Secondary air enters the stove through a hole in the floor at each rear corner. It has to climb, warming on the way, into a channel along the side wall. This part encloses that climb.

Measure from the corner where side wall, back wall and floor meet. The hole is 22 in diameter, centred 17.7 from the side wall and 18.2 from the back wall. The channel begins 231.6 above the floor, and its face toward the fire is 33.7 from the side wall; the two are welded together there. Firebricks line both walls: the last one on the side wall ends 35.8 from the back wall, and the last on the back wall ends 41.2 from the side wall. The walls meet in a 7.9 radius.

It stands in the fire, and air must not leak past it in quantity. Yearly need: 4,000, in left and right corners equally.

A tube would need its own four walls in a corner that already has two. An angle with one bend, seam welded to both walls, does the job and lets the walls heat the air as well. It is S235, 3.04 thick, laser cut and folded.

One leg lies flush with the channel's face, 33.7 from the side wall. The other stands 34 from the back wall: deep enough to clear the 22 mm hole by 1.7, and 1.8 short of the side wall's last brick. The passage inside is about 31 x 31 mm, more than twice the hole's 380 mm², so the hole sets the flow.

The height is the full 231.6, so that the channel stands on it. The ends are square and alike. Turned over, the same piece closes the other corner.

CAD program (CadQuery, mm):

```python
"""Riser. Closes a rear corner of the firebox, from the floor up into a channel; turned over, it serves the other side.
Origin: on the back wall, in line with the channel's face toward the fire, at half the riser's height; +X runs to the side wall, +Z up."""

import cadquery as cq

FLOOR_T = 6.35
PLATE = 4.76
DUCT = 3.04
STAND_OFF, LEG_H = 10, 249
BODY_W = 610
BODY_Z = STAND_OFF + LEG_H
FLOOR_Z = BODY_Z + DUCT  # its underside
BED_Z = FLOOR_Z + FLOOR_T
WALL_X = BODY_W / 2 - PLATE
FIREBOX_W = 533
RISER_D = 34
RISER_Z = 500

width = WALL_X - FIREBOX_W / 2

result = (
    cq.Workplane("XY")
    .polyline([
        (0, 0),
        (0, -RISER_D),
        (width, -RISER_D),
        (width, DUCT - RISER_D),
        (DUCT, DUCT - RISER_D),
        (DUCT, 0),
    ])
    .close()
    .extrude((RISER_Z - BED_Z) / 2, both=True)
    # the bend: inside radius of one thickness
    .edges(cq.selectors.NearestToPointSelector((DUCT, DUCT - RISER_D, 0)))
    .fillet(DUCT)
    .edges(cq.selectors.NearestToPointSelector((0, -RISER_D, 0)))
    .fillet(2 * DUCT)
)
```
